Rear shell of a toy robot's dart-launcher forearm, gloss white, 100,000 a year. Distances run down the forearm from the elbow axis, which crosses the seam squarely.

- Elbow block: tail ends at 21.5 mm, 23.6 mm wide there and widening by 12° a side toward the axis, 15 mm deep behind the seam, with a rear pocket 17.2 mm wide up to 19.9 mm.
- Silver fork: 26 mm wide, 28 mm at its collar, 20.6 to 23.6 mm from the axis; outer face 17 mm behind the seam, with a 5.6 mm bore on the axis; swings 90°.
- Catch plate: 32 mm square, 25.6 to 28 mm, floats 0.5 mm toward the muzzle. Its rear finger, 6.4 mm wide and up to 14.6 mm behind the seam, runs on to 79.4 mm; to fire, it is pushed 1.2 mm further to the rear at 51 mm.
- Gear motor: 12 mm wide, 10 mm deep, 25.5 to 49.5 mm.
- Muzzle: 29 mm across; flange 32.4 mm across at 79.9 to 81.9 mm, with a 3.4 mm rear notch.
- Front shell: 5.4 mm screw posts ending on the seam, 19 mm outward at 50 mm and 19 mm inward at 34 and 62 mm.
- Cable, 3.5 mm, and lamp window, 9 mm: outer side, on the seam, at 38 and 64 mm.

A push of 30 N at the muzzle puts 3 N m into the elbow.

The shell must locate everything the launcher contains, so its inside is mostly ribs. ABS gives the gloss, and walls are 2 mm. Muzzle, cable and lamp openings are split on the seam, so the mould opens straight, without slides.

At the elbow a 5.3 mm peg enters the fork's bore, and the shell clears the fork's face by 0.4 mm. A rib 16.8 mm wide and 0.95 mm thick at its tip stands 6 mm deep in the block's pocket. If it carried its half of 3 N m alone, that would be 3,000 / 19 / 2 = 79 N on 0.95 by 6 mm, or 14 MPa, about a third of the 40 MPa at which ABS yields.

Two cradles hold the motor with 0.1 mm clearance. Webs along the forearm stop both its ends, since a stop across it would merge with the front cradle and meet the wall over 2 mm thick. Slotted ribs trap the catch plate but leave its 0.5 mm of float. Near the wrist a cross rib traps the muzzle's flange, and a pair of 1 mm ribs in its notch, 3.2 mm over both, stops it turning.

Three 8 mm wells meet the front posts, so the screw heads lie sunk at the back, out of sight from the front.

Thick ribs leave sink marks in the gloss. From 1.2 mm at the tip they would thicken to about 1.6 mm at the wall, 80% of its 2 mm, and a solid rib in the muzzle's notch would be 3.2 mm. So they start at 0.7 to 1 mm, and none meets the wall thicker than 1.2 mm: the motor's cradles, the deepest, gain 0.5 mm over 22 mm. The elbow's peg has a 3.3 mm bore, which leaves it 1.2 mm thick at the wall. The wells may keep their 1.3 mm, since they open through the wall. But those at 34 and 50 mm run at a slant into the curved side, where well and wall together are about 3 mm thick, so the first mouldings must show whether the gloss sinks there. The mould needs vents at the ribs' thin tips.

The model, in build123d:

```python
"""Launcher rear. The origin is where the elbow's axis crosses the seam; the forearm runs down -y, z points forward, and the outer side is -x."""

import functools
import math
from bisect import bisect
from itertools import accumulate
from build123d import *

LEFT, RIGHT = 1, -1
FRONT, REAR = 1, -1
WALL = 2
RIB = 0.7  # at the tip; with its draft, no rib is thicker than 1.2 where it meets the wall
DRAFT, RIB_DRAFT, SHUT_OFF = 1, 0.6, 3  # the last where the halves of a mould shut on each other
GAP = 0.1
PLAY = 0.2
PILOT, CLEAR, POST_D, WELL_D, WELL_BORE, WELL_FLOOR, SPIGOT = 2.1, 2.8, 5.4, 8, 5.4, 1.6, 1
CABLE_D = 3.5
DRUM_D = 32
DRUM_W = 30
ELBOW_DISC_D, ELBOW_DISC_Z, ELBOW_RIM_Z, ELBOW_SWEEP, ELBOW_BLEND = 35, 24, 17.4, 14.5, 4
BLOCK_TAIL, BLOCK_TAPER, BLOCK_WALL = 21.5, 12, 1.6  # the end of the elbow block's tail, the angle at which its sides close in, and its end wall
ELBOW_PEG_Z, BLOCK_KEY = 14.6, (17, 0.95, 9)  # a peg of each disc turns in the silver fork, and a rib of each shell stands in the block's tail
LAUNCHER_NECK = [(-8, -7, 7, 22.4, 5), (-14, -10.5, 10.5, 22.2, 4.5), (-17.5, -14, 14, 21.6, 3.5), (-21, -20, 20, 21.2, 2.7), (-25, -22.5, 22.5, 21.2, 2.5), (-32, -23, 23, 21.2, 2.5)]
LAUNCHER_PANEL = [(-23, -17, 17, 17.5, 2.3), (-25.5, -22.5, 22.5, 22.6, 2.3), (-28, -24.6, 24.6, 24.2, 2.3), (-34, -25.6, 25.6, 25.3, 2.3), (-44, -26, 26, 25.8, 2.3), (-55, -25.2, 25.2, 25.5, 2.3), (-63, -23, 23, 24.8, 2.25), (-68, -20.4, 20.4, 24, 2.2), (-71, -17.5, 17.5, 20.5, 2.2), (-74, -14, 14, 15.5, 2.2)]
WRIST_R, WRIST_END = 19, -84
WRIST_PROFILE = [(22, -56), (20.8, -67, 60), (19.5, -74, 30), (WRIST_R, WRIST_END + 0.1, 1.8)]  # (radius, y)
LAUNCHER_FINS = [(y, -x, x, high, 3.6) for y, x, high in ((-47, 19, 8), (-52, 24, 9.5), (-57.5, 29.8, 10.5), (-60, 29.9, 10.5), (-70, 28.6, 10), (-73, 26, 9.3), (-80.5, 16, 7))]
LAUNCHER_CABLE, LAUNCHER_LAMP = (-34, -38), (-29.3, -64.3, 187)  # a lamp looks out at this angle
LAUNCHER_SCREWS = [(-19, -50), (19, -34), (19, -62)]
LAMP = 9
MUZZLE_D = 29
MUZZLE_KEYS = {FRONT: 2, REAR: 3.2}  # width over each shell's ribs in a notch of the flange
CATCH_PLATE = (32, 2.4)
CATCH_ROOT = 28
CATCH_R = 11.5
CATCH_FLOAT = 0.5
FINGER_ROOT = (3.1, 6.4)
N20_FACE = 49.5
GEAR_MOTOR_MICRO_W = 12  # width
GEAR_MOTOR_MICRO_H = 10  # thickness over the flats
GEAR_MOTOR_MICRO_GEARS = 9  # gearbox length
GEAR_MOTOR_MICRO_CAN = 15  # motor length behind the gearbox
UPRIGHT = Plane.XZ.location  # stands a piece up that is drawn with y up and z forward
SIDEWAYS = Plane.YZ.location  # lays z along x
TO_Y = Rot(-90, 0, 0)


def cut(*tools):
    add(list(tools), mode=Mode.SUBTRACT)


def common(a, b):
    return Compound(a.intersect(b).solids())


def less(a, *tools):
    return Compound(ShapeList([a.cut(*tools)]).solids()) if tools else a


def joined(a, *others):
    return Compound(ShapeList([a.fuse(*others)]).solids())


def polar(r, degrees):
    return r * math.cos(math.radians(degrees)), r * math.sin(math.radians(degrees))


def both_sides(half):
    """A closed outline from its right half."""
    return [*half, *[(-p[0], *p[1:]) for p in reversed(half) if p[0]]]


def moved_out(points, grow):
    """The corners of a closed outline whose sides are moved outward by grow; radii follow."""
    spots = [Vector(p[0], p[1]) for p in points]
    turn = math.copysign(1, sum(a.cross(b).Z for a, b in zip(spots, spots[1:] + spots[:1])))
    corners = []
    for k, (p, b) in enumerate(zip(points, spots)):
        u, v = (b - spots[k - 1]).normalized(), (spots[(k + 1) % len(spots)] - b).normalized()
        corner = b + Vector(u.Y + v.Y, -u.X - v.X) * (turn * grow / (1 + u.dot(v)))
        corners.append((corner.X, corner.Y, *[max(r + grow * math.copysign(1, u.cross(v).Z * turn), 0.15) for r in p[2:] if r]))
    return corners


def outline(points, z=0.0):
    """A closed wire through corners (x, y) or (x, y, radius)."""
    spots, corners = [Vector(p[0], p[1], z) for p in points], []
    for k, (p, b) in enumerate(zip(points, spots)):
        u, v = (b - spots[k - 1]).normalized(), (spots[(k + 1) % len(spots)] - b).normalized()
        r, half = sum(p[2:]), math.radians(u.get_angle(v)) / 2
        corners.append([b - u * r * math.tan(half), b + (v - u).normalized() * (r / math.cos(half) - r), b + v * r * math.tan(half)] if r else [b])
    edges = []
    for corner, following in zip(corners, corners[1:] + corners[:1]):
        edges += [Edge.make_three_point_arc(*corner)] if len(corner) == 3 else []
        edges.append(Edge.make_line(corner[-1], following[0]))
    return Wire(edges)


def prism(points, z0, z1, draft=DRAFT, grow=0.0):
    """An outline extruded from z0 to z1. It narrows on the way by the draft, or widens if that is negative."""
    lean = abs(z1 - z0) * math.tan(math.radians(draft))
    return Solid.make_loft([outline(moved_out(points, grow), z0), outline(moved_out(points, grow - lean), z1)], ruled=True)


def oblong(x0, x1, y0, y1, r=0):
    return [(x0, y0, r), (x1, y0, r), (x1, y1, r), (x0, y1, r)]


def centred(width, height, r=0, at=(0, 0)):
    return oblong(at[0] - width / 2, at[0] + width / 2, at[1] - height / 2, at[1] + height / 2, r)


def block(x0, x1, y0, y1, z0, z1):
    return Solid.make_box(abs(x1 - x0), abs(y1 - y0), abs(z1 - z0), Plane((min(x0, x1), min(y0, y1), min(z0, z1))))


def rib(x0, x1, y0, y1, tip, root):
    """A rib of these sizes at its tip, thicker toward its root."""
    return prism(oblong(x0, x1, y0, y1), tip, root, -RIB_DRAFT)


def rod(d, z0, z1, at=(0, 0), draft=0.0):
    """A round of diameter d at z0, which narrows toward z1 by the draft."""
    length, base = abs(z1 - z0), Plane((*at, z0), x_dir=(1, 0, 0), z_dir=(0, 0, z1 - z0))
    return Solid.make_cone(d / 2, d / 2 - length * math.tan(math.radians(draft)), length, base) if draft else Solid.make_cylinder(d / 2, length, base)


def rod_x(d, x0, x1, y=0.0, z=0.0, draft=0.0):
    return Pos(0, y, z) * SIDEWAYS * rod(d, x0, x1, draft=draft)


def rod_y(d, y0, y1, x=0.0, z=0.0):
    return Pos(x, 0, z) * TO_Y * rod(d, y0, y1)


def turned(points):
    """A body of revolution about z through corners (radius, z) or (radius, z, fillet)."""
    return Solid.revolve(Face(UPRIGHT * outline(points)), 360, Axis.Z)


def profile_share(angle, fullness):
    """The point of a superellipse of unit size that lies at this angle."""
    c, s = polar(1, angle)
    size = (abs(c) ** fullness + s**fullness) ** (1 / fullness)
    return c / size, s / size


def arch(y, x0, x1, high, fullness, side):
    """Half a section across y, which stands on the seam and leans in from it for draft."""
    x, half, lean = (x0 + x1) / 2, (x1 - x0) / 2, 0.03 * high
    fine = [Vector(x + way * (half - lean * rise) * share, y, side * high * rise) for way in (1, -1) for share, rise in (profile_share(a, fullness) for a in range(0, 90)[::way])]
    run = [0, *accumulate((b - a).length for a, b in zip(fine, fine[1:]))]
    spots = [(bisect(run, s) - 1, s) for s in (run[-1] * k / 14 for k in range(1, 14))]
    points = [fine[0], *[fine[i] + (fine[i + 1] - fine[i]) * ((s - run[i]) / (run[i + 1] - run[i])) for i, s in spots], fine[-1]]
    ends = [Vector(-lean, 0, way * side * high).normalized() * (run[-1] / 14) for way in (1, -1)]
    return Wire([Edge.make_spline(points, ends, parameters=list(range(15)), scale=False), Edge.make_line(fine[-1], fine[0])])


def even(rows, step):
    """Rows at even steps, on curves that pass through the given ones and never overshoot them."""
    steps = [math.hypot(b[0] - a[0], max(abs(v - u) for u, v in zip(a[1:4], b[1:4]))) for a, b in zip(rows, rows[1:])]
    rates = [[(v - u) / h for u, v in zip(a, b)] for a, b, h in zip(rows, rows[1:], steps)]
    slopes = [rates[0], *[[2 * p * q / (p + q) if p * q > 0 else 0 for p, q in zip(a, b)] for a, b in zip(rates, rates[1:])], rates[-1]]
    run, count, found = [0, *accumulate(steps)], round(sum(steps) / step), []
    for s in (run[-1] * i / count for i in range(count + 1)):
        k = min(bisect(run, s), len(steps)) - 1
        t, h = (s - run[k]) / steps[k], steps[k]
        found.append([(1 + 2 * t) * (1 - t) ** 2 * a + t * (1 - t) ** 2 * h * p + t * t * (3 - 2 * t) * b + t * t * (t - 1) * h * q for a, b, p, q in zip(rows[k], rows[k + 1], slopes[k], slopes[k + 1])])
    return found


def sleeve(rows, side, inset=0.0, tip=None):
    """A smooth half body down -y through its rows; with an inset, the room inside it. With a tip (x, y), its end is rounded off to there."""
    fine, rows = even(rows, 0.2), []
    for y, *_, fullness in fine[::5]:  # a ball as large as the inset rolls along the inside
        near = [(row, math.copysign(math.sqrt(inset**2 - (row[0] - y) ** 2), inset)) for row in fine if abs(row[0] - y) <= abs(inset)]
        rows.append((y, max(row[1] + wall for row, wall in near), *[min(row[k] - wall for row, wall in near) for k in (2, 3)], fullness))
    if tip:
        (x, end), (y, x0, x1, high, fullness) = tip, rows[-1]
        for share, rise in (profile_share(a, 3) for a in range(9, 82, 9)):
            rows.append((y + (end + inset - y) * rise * (1 - 0.04 * share), x + (x0 - x) * share, x + (x1 - x) * share, high * share, fullness))
    return Solid.make_loft([arch(*row, side) for row in even(rows, 2.6)])


def half_space(side, level=0.0):
    return block(-200, 200, -200, 400, level, level + side * 100)


def post(at, tip, root, d=POST_D, floor=None):
    """A screw post with its cored pilot."""
    return less(rod(d, tip, root, at, -RIB_DRAFT), rod(PILOT, tip, floor or root, at, RIB_DRAFT))


def well(at, joint, root):
    """The tube that brings a screw's head down to its post; the post's tip is centred in its end."""
    return rod(WELL_D, joint + math.copysign(SPIGOT, joint - root), root, at, -RIB_DRAFT)


def well_bore(at, joint, root):
    return rod(WELL_BORE, joint - math.copysign(WELL_FLOOR, joint - root), root, at, -RIB_DRAFT)


def well_cuts(at, joint, root):
    way = math.copysign(1, joint - root)
    return [well_bore(at, joint, root), rod(CLEAR, joint - 2 * way, joint + way, at), rod(POST_D + PLAY, joint, joint + 2 * way, at)]


def standing_out(features, side):
    """What stands beyond a shell's rim, on this side."""
    return [common(feature, half_space(side)) for feature in features]


def disc(d, top, side, inset=0.0):
    """The forearm's disc over the elbow: a shallow dome with a round edge."""
    r = d / 2 - inset
    return turned([(0, 0), (r + 0.4, 0), (r, side * (top - inset - 0.6), 4.5 - inset), (r / 3, side * (top - inset), 30), (0, side * (top - inset))])


def elbow_gaps(side, grow=0.0):
    """The room under a forearm's disc in which the silver fork swings, and the mouth for the block's tail."""
    r = DRUM_D / 2 + GAP
    tail = [(r / polar(1, BLOCK_TAPER)[0] + y * math.tan(math.radians(BLOCK_TAPER)), y) for y in (-6, -BLOCK_TAIL - GAP)]
    return [prism(oblong(-24, 24, -ELBOW_SWEEP, 24), side * (ELBOW_RIM_Z + grow), -side, -SHUT_OFF, grow), prism(both_sides(tail), side * (DRUM_W / 2 + GAP + grow), -side, -SHUT_OFF, grow)]


def elbow_fixings(side):
    """The peg on the elbow's axis, and the rib in the block's tail."""
    wide, thick, tip = BLOCK_KEY
    end = BLOCK_WALL + 2 * GAP - BLOCK_TAIL
    peg = less(rod(WELL_BORE - GAP, side * ELBOW_PEG_Z, side * 30, draft=-RIB_DRAFT), rod(WELL_BORE - GAP - 2, side * ELBOW_PEG_Z, side * 30, draft=RIB_DRAFT))  # its wall is 1 at the tip
    return [peg, rib(GAP - wide / 2, wide / 2 - GAP, end, end + thick, side * tip, side * 30)]


def with_disc(body, side, inset):
    """The elbow's disc runs out into the forearm."""
    cheek = disc(ELBOW_DISC_D, ELBOW_DISC_Z, side, inset)
    both = joined(body, cheek).solid()
    crease = [edge for edge in new_edges(body, cheek, combined=both) if side * edge.center().Z > 1]
    return both if inset else both.fillet(ELBOW_BLEND, crease)


def cable_entry(at, side, inset):
    """The boss on a forearm's outer side."""
    way = math.copysign(1, at[0])
    foot = [(7.6 - inset, -12)] if inset else [(12, -14), (6.9, -8.5, 4)]
    boss = turned([(0, foot[0][1]), *foot, (5.6 - inset, -inset, max(1.5 - inset, 0.3)), (0, -inset)])
    return common(Pos(*at) * Rot(0, way * 90, 0) * boss, half_space(side))


def forearm_notches(cable, lamps, side):
    way = math.copysign(1, cable[0])
    holes = [rod_x(CABLE_D + GAP, cable[0] + way, cable[0] - 4 * way, cable[1])]
    window = prism(oblong(-WALL - GAP, 3, -LAMP / 2 - GAP, LAMP / 2 + GAP), 0, side * (LAMP / 2 + GAP), SHUT_OFF, PLAY)
    seat = prism(oblong(-WALL - 3, -WALL + GAP, -LAMP / 2 - 1, LAMP / 2 + 1), 0, side * (LAMP / 2 + GAP))  # for the lens's flange
    return holes + [Pos(x, y) * Rot(0, 0, angle) * joined(window, seat) for x, y, angle in lamps]


@functools.cache
def launcher_skin(side, inset=0.0):
    """A neck from the disc, a tapering wrist, the raised panel over both, and a short fin on either side."""
    corners = moved_out(both_sides([(0, WRIST_PROFILE[0][1] + 0.5), *WRIST_PROFILE, (0, WRIST_END - 0.5)]), -inset)[: len(WRIST_PROFILE) + 2]
    wrist = common(TO_Y * turned([(0, corners[0][1]), *corners[1:-1], (0, corners[-1][1])]), half_space(side))
    fins = sleeve(LAUNCHER_FINS, side, inset)
    body = joined(with_disc(sleeve(LAUNCHER_NECK, side, inset), side, inset), sleeve(LAUNCHER_PANEL, side, inset))
    return joined(joined(joined(body, wrist), fins), cable_entry(LAUNCHER_CABLE, side, inset))


def launcher_notches(side):
    return [rod_y(MUZZLE_D + PLAY, WRIST_END - 2, WRIST_END + 3), *forearm_notches(LAUNCHER_CABLE, [LAUNCHER_LAMP], side)]


def launcher_ribs(side):
    """They trap and key the muzzle's flange, trap the catch's plate and the motor, and leave room for the rear finger."""
    root, rear = side * 30, -N20_FACE + GEAR_MOTOR_MICRO_GEARS + GEAR_MOTOR_MICRO_CAN
    wide, high = GEAR_MOTOR_MICRO_W / 2 + GAP, GEAR_MOTOR_MICRO_H / 2 + GAP
    flange = WRIST_END + WALL + 2 + 3 * GAP
    ribs = [less(rib(-WRIST_R, WRIST_R, flange, flange + RIB, 0, root), rod_y(MUZZLE_D + 1.6, flange - 2, flange + 4))]
    ribs += [rib(way * (MUZZLE_KEYS[side] / 2 - 1), way * MUZZLE_KEYS[side] / 2, WRIST_END + 1, flange + RIB / 2, side * (MUZZLE_D / 2 + PLAY), root) for way in (LEFT, RIGHT)]  # a solid key would leave a sink mark
    for y in (-N20_FACE + 0.2, -N20_FACE + 13):  # the first bears on the gearbox's front plate
        cradle = less(rib(-7.6, 7.6, y, y + RIB, side * 1.5, root), block(-wide, wide, y - 2, y + 3, 0, side * high))
        ribs.append(less(cradle, prism(centred(FINGER_ROOT[1] + 1, 6, 0, (0, y)), 0, -CATCH_R - FINGER_ROOT[0] - 0.8, RIB_DRAFT)) if side == REAR else cradle)
    for way in (LEFT, RIGHT):
        web = way * 4.2, way * (4.2 + RIB)  # webs along the forearm stop the motor's ends; the front one runs on under it
        ribs.append(less(rib(*web, -N20_FACE - GAP - 1, -N20_FACE + 5, side * 2.2, root), block(-wide, wide, -N20_FACE - GAP, 0, 0, side * (high + GAP))))
        ribs.append(rib(*web, rear + GAP, rear + GAP + 2.6, side * 2.2, root))
        seat = rib(way * 9, way * 9.9, -CATCH_ROOT - 2, -CATCH_ROOT + CATCH_PLATE[1] + 1.6, side * 12.4, root)
        ribs.append(less(seat, block(-20, 20, -CATCH_ROOT - CATCH_FLOAT, -CATCH_ROOT + CATCH_PLATE[1] + GAP, 0, side * (CATCH_PLATE[0] / 2 + GAP))))
        ribs.append(rib(way * (CATCH_PLATE[0] / 2 + GAP), way * 26, -CATCH_ROOT + 0.2, -CATCH_ROOT + 0.2 + RIB, 0, root))
    return ribs


def forearm_shell(skin, side, screws, ribs, notches):
    """A forearm's half: posts in the front one, wells in the rear one."""
    elbow = elbow_fixings(side)
    fixings = [post(at, 0, 30) if side == FRONT else well(at, 0, -30) for at in screws]
    add(skin(side))
    cut(less(skin(side, WALL), *elbow, *fixings, *ribs))
    cut(less(joined(*elbow_gaps(side)), *elbow))
    cut(*notches)
    if side == REAR:
        add(standing_out(fixings, FRONT))
        cut(*[tool for at in screws for tool in well_cuts(at, 0, -30)])


with BuildPart() as shell:
    forearm_shell(launcher_skin, REAR, LAUNCHER_SCREWS, launcher_ribs(REAR), launcher_notches(REAR))

result = shell.part
```
